- Ends a row of AA cells in a toy's battery bay, and passes the current to a soldered 28 AWG lead outside the bay.
- The same part serves at a plus end, where it touches the cell's nub, and at a minus end, where a coil spring with 4.6 mm inside diameter is soldered to it.
- Datum: the cell's axis.
- Plastic slot, open below: 0.5 mm deep, 11.2 mm wide. Toward the cell it is open over a width of 9 mm. It ends at the bay's roof, 7.35 mm above the axis.
- Roof: 1.4 mm thick, with an opening of 1.2 by 3.6 mm over the slot. The lead is on top.
- The door closes the bay 7.35 mm below the axis.
- Plus nubs may stand out only 1 mm, and the bay's end can stop the cell's shoulder 1.05 mm short of the slot.
- Spring force 4 to 5 N; 0.5 A running, 1.3 A at most.
- 400,000 a year.

It must conduct, take solder and bend sharply once, which suits 0.4 mm brass, stamped from strip. Nickel plating keeps the touching face clean.

The plate is 11 mm wide and 12.6 mm tall, slides up the slot from below and stops at the roof. A tag 3.2 mm wide goes on through the opening and is bent over on the roof, with an inside radius of one thickness. That locks the plate without glue or screw, and puts the tag's 1 mm wire hole where the lead arrives.

On the cell's axis a dimple stands out 0.5 mm, so that even a 1 mm nub is reached. It is 3.4 mm across at its foot, so at the minus end it fits inside the spring and roughly centres it for soldering. The plate's upper corners are cut by 0.8 mm to find the slot.

The model, in OpenSCAD:

```openscad
// End contact, with its tag bent over. The origin is the middle of the plate's upper edge, on the face away from the cell; Y points up and Z toward the cell, whose axis is at Y = -7.35.

$fn = 96;
eps = 0.01;

THIN = 1.4;  // the bay's roof
ROOF_Z = 21;
CELL_Z = 12.25;
CONTACT_T = 0.4;
CONTACT_W = 11;
CONTACT_H = 12.6;
CONTACT_TAG = [3.2, 5.2, 3.6];  // width, flat length and hole of the tags, which are bent over on the bay's roof
TAG_RISE = THIN + 0.02 - CONTACT_T;  // where a tag's bend begins, with a radius of one thickness
TAG_BEND = TAG_RISE + 0.75 * PI * CONTACT_T;  // where it ends, in the flat
DIMPLE_D = 2.4;
DIMPLE_H = 0.5;  // reaches the shortest plus nub of the standard, 1 mm
CONTACT_TOP_Z = ROOF_Z - THIN;
WIRE_HOLE = 1.0;

dimple = [0, CELL_Z - CONTACT_TOP_Z];
t = CONTACT_T;

// A round boss, or the pin that forms a hole: d at its tip, and wider by the draft toward its root.
// It starts eps below its root, on the same slope.
module boss(d, root, tip, at = [0, 0], draft = 45) {
    h = tip - root + eps;
    translate([at[0], at[1], root - eps])
        cylinder(h = h, r1 = d / 2 + h * tan(draft), r2 = d / 2);
}

// Rounds every corner, inner ones first.
module rounded(r) {
    offset(r = r) offset(delta = -r)
        offset(r = -r) offset(delta = r)
            children();
}

// A contact plate in the flat, hanging from its upper edge, with a tag over the cell.
module contact_outline() {
    half = CONTACT_W / 2;
    tag = CONTACT_TAG[0];
    tall = CONTACT_TAG[1];
    difference() {
        rounded(CONTACT_T / 2)
            polygon([
                [half, -CONTACT_H], [half, -0.8], [half - 0.8, 0],
                [tag / 2, 0], [tag / 2, tall],
                [-tag / 2, tall], [-tag / 2, 0],
                [-half + 0.8, 0], [-half, -0.8], [-half, -CONTACT_H]
            ]);
        translate([0, CONTACT_TAG[2]])
            circle(d = WIRE_HOLE);
    }
}

// The part of the outline between two heights.
module outline_between(low, high) {
    intersection() {
        contact_outline();
        translate([-CONTACT_W, low])
            square([2 * CONTACT_W, high - low]);
    }
}

module plate() {
    difference() {
        union() {
            linear_extrude(t)
                outline_between(-CONTACT_H - 1, TAG_RISE);
            boss(DIMPLE_D, t, t + DIMPLE_H, dimple);
        }
        boss(DIMPLE_D, 0, DIMPLE_H, dimple);
    }
}

function arc(r, angles) = [for (a = angles) [TAG_RISE + r * sin(a), 2 * t - r * cos(a)]];

// A quarter turn, reaching eps into the plate and into the tag.
module bend() {
    steps = 24;
    rotate([90, 0, 90])
        linear_extrude(CONTACT_TAG[0], center = true)
            polygon(concat(
                [[TAG_RISE - eps, 0]],
                arc(2 * t, [for (i = [0 : steps]) 90 * i / steps]),
                [[TAG_RISE + 2 * t, 2 * t + eps], [TAG_RISE + t, 2 * t + eps]],
                arc(t, [for (i = [0 : steps]) 90 - 90 * i / steps]),
                [[TAG_RISE - eps, t]]
            ));
}

module tag() {
    translate([0, TAG_RISE + 2 * t, 2 * t - TAG_BEND])
        rotate([90, 0, 0])
            linear_extrude(t)
                outline_between(TAG_BEND, CONTACT_TAG[1] + 1);
}

union() {
    plate();
    bend();
    tag();
}
```
